A coil of glass capillary hangs in an oven at up to 340 °C. This piece closes the front of its frame and hangs it up; 20,000 are needed yearly.

Measure from the coil's axis (Z), with -Y to the front and Z = 0 at the rear piece's ends.

- **Rear piece:** 2 mm round stainless 304, ending at X ±75.5, Y -14.7. Continue each end in line, forward and inward at 60° to the X axis.
- **Coil:** 87 to 89 mm radius, from Z -4.1 to -21.9. At -60° and -120° from +X, yarn must tie to this piece above and below the coil, with 2 mm clear.
- **Oven:** either one hook, on which the frame must centre itself, or two arms 47 mm between centres, all 3 mm rod.
- **Free tube ends** cross the front outside the coil. Keep the space between the two tie stations clear there.

It carries 0.3 N hanging, and a 5 N squeeze across the frame in handling.

Both joints are to 2 mm stainless 304 wire, so this is the same wire, CNC bent, with square ends for butt welding and passivated afterwards.

From each joint the wire runs forward at Z = 0 to its tie station, out to 94 mm radius, down 25 mm and in again. The coil lies between the two arms, 2.1 mm above the lower one.

The hanging shapes grow from those lower arms and turn inward, which leaves the front free for the tube ends. Two square loops, 20 mm wide and 47 mm between centres, take the oven's arms. The arms bear under the loops' inner bars, which are straight for 14 mm, so only friction holds the frame sideways there. Between them is a right-angled V with its point to the front. Its 45° legs let a hook slide to the middle, and the 2 mm inside radius seats the 3 mm rod.

All 15 bends share one 3 mm centreline radius, so the bender needs a single tool. The hanging load is slight; the 5 N squeeze needs a test on the joined frame.

The part in OpenSCAD (millimetres):

```openscad
// Hanger wire. X and Y are the brief's, but Z = 0 here is the bench on which the frame lies:
// the brief's Z = 0, at the rear piece's ends, is UPPER_Z = 29.1 here.

$fn = 96;

WIRE_D = 2;
BEND_R = 1.5 * WIRE_D;
CORNERS = 6;
BAY = 360 / CORNERS;
CHORD_R = 84;
UPRIGHT_R = 94;
BRACKET_HEIGHT = 25;
LOWER_Z = 4.1;  // the cage lies on its lower knots
UPPER_Z = LOWER_Z + BRACKET_HEIGHT;
WELD_FROM_CORNER = 17;
// for the two arms of an oven's hanger
LOOP_CENTRES = 47;
LOOP_WIDTH = 20;
LOOP_DEPTH = 15;

function polar(r, angle, z = 0) = [r * cos(angle), r * sin(angle), z];

function unit(v) = v / norm(v);

// Out along one arm, across to the other plane and in again.
function bracket(corner) =
    let (
        first = corner % 2 != 0 ? LOWER_Z : UPPER_Z,
        second = corner % 2 != 0 ? UPPER_Z : LOWER_Z
    )
    [for (p = [[CHORD_R, first], [UPRIGHT_R, first], [UPRIGHT_R, second], [CHORD_R, second]])
        polar(p[0], corner * BAY, p[1])];

// The arc that rounds the corner p between its neighbours.
function bend(before, p, after) =
    let (
        a = unit(before - p),
        b = unit(after - p),
        turn = 180 - acos(a * b),
        centre = p + unit(a + b) * BEND_R / cos(turn / 2),
        spoke = p + a * BEND_R * tan(turn / 2) - centre,
        steps = round(turn * $fn / 360)
    )
    [for (i = [0:steps])
        centre + spoke * cos(turn * i / steps) - a * BEND_R * sin(turn * i / steps)];

function fillet_polyline(points) =
    let (last = len(points) - 1)
    concat(
        [points[0]],
        [for (i = [1:last - 1]) each bend(points[i - 1], points[i], points[i + 1])],
        [points[last]]
    );

// From the right weld through the given bends, and through their mirror images to the left weld.
function wire_path(right, middle = []) =
    let (
        half = concat([bracket(0)[0] - polar(WELD_FROM_CORNER, BAY)], right),
        left = [for (i = [len(half) - 1:-1:0]) [-half[i][0], half[i][1], half[i][2]]]
    )
    fillet_polyline(concat(half, middle, left));

// The lower arms run on inward into two square loops, with a right-angled V between them.
function hanger_path() =
    let (
        outer = (LOOP_CENTRES + LOOP_WIDTH) / 2,
        inner = (LOOP_CENTRES - LOOP_WIDTH) / 2,
        mouth = -outer * tan(BAY),
        arm = bracket(-1),
        loop = [for (p = [[outer, 0], [outer, LOOP_DEPTH], [inner, LOOP_DEPTH], [inner, 0]])
            [p[0], mouth + p[1], LOWER_Z]]
    )
    wire_path(concat([arm[3], arm[2], arm[1]], loop), [[0, mouth - inner, LOWER_Z]]);

// Carries the ring along the path, from one mitre plane to the next.
function rings(path, ring, i = 1) =
    i == len(path) ? [ring] :
    let (
        d = unit(path[i] - path[i - 1]),
        n = i == len(path) - 1 ? d : d + unit(path[i + 1] - path[i])
    )
    concat([ring], rings(path, [for (p = ring) p + d * (((path[i] - p) * n) / (d * n))], i + 1));

// Round wire along a path that starts out level.
module wire(path) {
    sides = $fn;
    up = [0, 0, 1];
    across = cross(unit(path[1] - path[0]), up);
    start = [for (j = [0:sides - 1])
        path[0] + WIRE_D / 2 * (across * cos(360 * j / sides) + up * sin(360 * j / sides))];
    end = (len(path) - 1) * sides;

    polyhedron(
        points = [for (ring = rings(path, start)) each ring],
        faces = concat(
            [[for (j = [sides - 1:-1:0]) j]],
            [for (i = [0:len(path) - 2], j = [0:sides - 1])
                let (k = (j + 1) % sides)
                [i * sides + j, i * sides + k, (i + 1) * sides + k, (i + 1) * sides + j]],
            [[for (j = [0:sides - 1]) end + j]]
        ),
        convexity = 10
    );
}

wire(hanger_path());
```
